- One of two side arms that hold a camera drum; this one carries the tilt motor.
- Datum: where pan axis (z) and tilt axis (x) cross.
- Drum: its end face is at x 49. A 5 mm peg stands out of it to x 55, 26 mm from the tilt axis. It points straight down in mid-travel and must stop at ±66°.
- Tilt motor: 35 mm diameter; mounting face at x 68, body toward the drum; four M2.5 on a 25 mm circle.
- Bridge above: underside at z 60.5, with M3 screws at x 55.5, y ±12. The motor's lead comes down from it at y 0.
- The head turns inside a fairing of 84 mm radius about z. It hangs on soft dampers, and swings back 3.5 mm at top speed.
- Load: drum and cameras, 0.36 kg, at 12 g on landing: 42 N, shared with the other arm.
- Outdoors, in the airstream.
- 200 a year.

The arm has to be a streamlined cover, a motor mount and an end stop at once. Printed PA12 makes that a single light shell, painted against the weather.

It is a hollow shape with 2 mm walls, open toward the drum, from x 50 to 74. The outline is a 43 mm radius that runs up to the bridge. The outer edge is rounded to 18 mm, so the farthest point from the pan axis is at 79.3 mm and clears the fairing by 4.7 mm at rest, and by 1.2 mm when the head swings back at top speed.

A 4 mm dish in the outside brings the 2 mm floor to x 68, where the motor is screwed on from outside and stays easy to reach. Inside, two 3 mm ribs stand 75° to either side of straight down. Peg and rib have half-widths of 2.5 and 1.5 mm, which takes off 9° and stops the peg at 66°.

Two bosses at the top take M3 heat-set inserts for the bridge, and a notch between them passes the lead.

The part in build123d (millimetres):

```python
"""Motor cheek. Drawn on the port side, where it carries the tilt motor; the other is turned about Z, and carries the bearing."""

import math
from build123d import *

HEAD_TILT = 9
DRUM_HALF = 49
DRUM_WALL = 2
CHEEK_X, CHEEK_R, CHEEK_TOP, CHEEK_EDGE = (50, 74), 43, 60.5, 18
RECESS_D, RECESS_DEPTH = 46, 4
CHEEK_SCREWS = (111, 24)
TILT_STOPS = (HEAD_TILT - 30, HEAD_TILT + 102)
STOP_D, TILT_PEG_R, STOP_RIB = 5, 26, 3
GIMBAL_BASE_HOLES = 25
TRUNNION = [(24, 2), (34, 2), (12.5, 1), (10.01, 5.5)]  # diameters and lengths: pilot, flange, shoulder, m5 journal for a 6800 bearing
BEARING_SEAT, BEARING_W = 19.02, 5  # H7 for the 6800


def grid(across, along):
    return [(i * across / 2, j * along / 2) for i in (-1, 1) for j in (-1, 1)]


def ring(diameter, start=45):
    return [(diameter / 2 * math.cos(math.radians(a)), diameter / 2 * math.sin(math.radians(a))) for a in range(start, start + 360, 90)]


def at(origin, z_dir=(0, 0, 1), x_dir=None):
    return Plane(origin=origin, x_dir=x_dir, z_dir=z_dir).location


X = Vector(1, 0, 0)
Y = Vector(0, 1, 0)
LOW = (Align.CENTER, Align.CENTER, Align.MIN)
HIGH = (Align.CENTER, Align.CENTER, Align.MAX)


def cheek_form(wall=0):
    with BuildPart() as form:
        with BuildSketch(Plane.YZ.offset(CHEEK_X[0])) as side:
            Circle(CHEEK_R - wall)
            Rectangle(2 * (CHEEK_R - wall), CHEEK_TOP - wall, align=(Align.CENTER, Align.MIN))
            fillet(side.vertices().group_by(Axis.Y)[-1], CHEEK_EDGE + 3 - wall)
        extrude(amount=CHEEK_X[1] - CHEEK_X[0] - wall)
        fillet(form.faces().sort_by(Axis.X)[-1].edges(), CHEEK_EDGE - wall)
    return form.part


BEARING_X = DRUM_HALF + TRUNNION[1][1] + TRUNNION[2][1]  # the inner face of the tilt bearing
motor = True

outside = at((CHEEK_X[1], 0, 0), X, Y)
floor = CHEEK_X[1] - RECESS_DEPTH - DRUM_WALL
reach = (TILT_STOPS[1] - TILT_STOPS[0]) / 2 + math.degrees(math.asin((STOP_D + STOP_RIB) / 2 / TILT_PEG_R))
with BuildPart() as room:
    add(cheek_form(DRUM_WALL))
    if motor:
        with Locations(*[Rot(X=way * reach) * Pos(CHEEK_X[0] + 0.5, 0, STOP_D - TILT_PEG_R) for way in (1, -1)]):
            Box(CHEEK_R, STOP_RIB, CHEEK_R, align=(Align.MIN, Align.CENTER, Align.MAX), mode=Mode.SUBTRACT)  # the drum's peg stops on these ribs
with BuildPart() as cheek:
    add(cheek_form())
    add(room.part, mode=Mode.SUBTRACT)
    with Locations(outside):
        Cylinder(RECESS_D / 2 + 1.5, RECESS_DEPTH + DRUM_WALL, align=HIGH)
        with Locations((0, 0, -RECESS_DEPTH)):
            Cone(RECESS_D / 2 - 3, RECESS_D / 2, RECESS_DEPTH, align=LOW, mode=Mode.SUBTRACT)
            Cone(7, 5.5, RECESS_DEPTH - 1, align=LOW)
        with Locations((-18 if motor else 18, 36)):
            Hole(5, 0.8)  # a shallow round mark above the dish; nothing is fitted in it
        if motor:
            with Locations(*ring(GIMBAL_BASE_HOLES)):
                Hole(1.45, RECESS_DEPTH + DRUM_WALL)
    if not motor:
        with Locations(at((BEARING_X, 0, 0), X, Y)):
            Cylinder(12, floor - BEARING_X, align=LOW)
            Cylinder(BEARING_SEAT / 2, BEARING_W, align=LOW, mode=Mode.SUBTRACT)  # bored after printing
            Cylinder(8.4, floor - BEARING_X, align=LOW, mode=Mode.SUBTRACT)
            with Locations((0, 10, 6.5)):
                Box(8, 10, floor - BEARING_X - 6.5, align=LOW, mode=Mode.SUBTRACT)  # cable way
    with Locations(*[(x, y, CHEEK_TOP) for x, y in grid(*CHEEK_SCREWS) if x > 0]):
        Cylinder(4.5, 8, align=HIGH)
        Hole(2, 8)  # M3 heat-set inserts
    with Locations((CHEEK_X[0], 0, CHEEK_TOP)):
        Box(18, 7, 8, mode=Mode.SUBTRACT)  # cable way

result = cheek.part
```
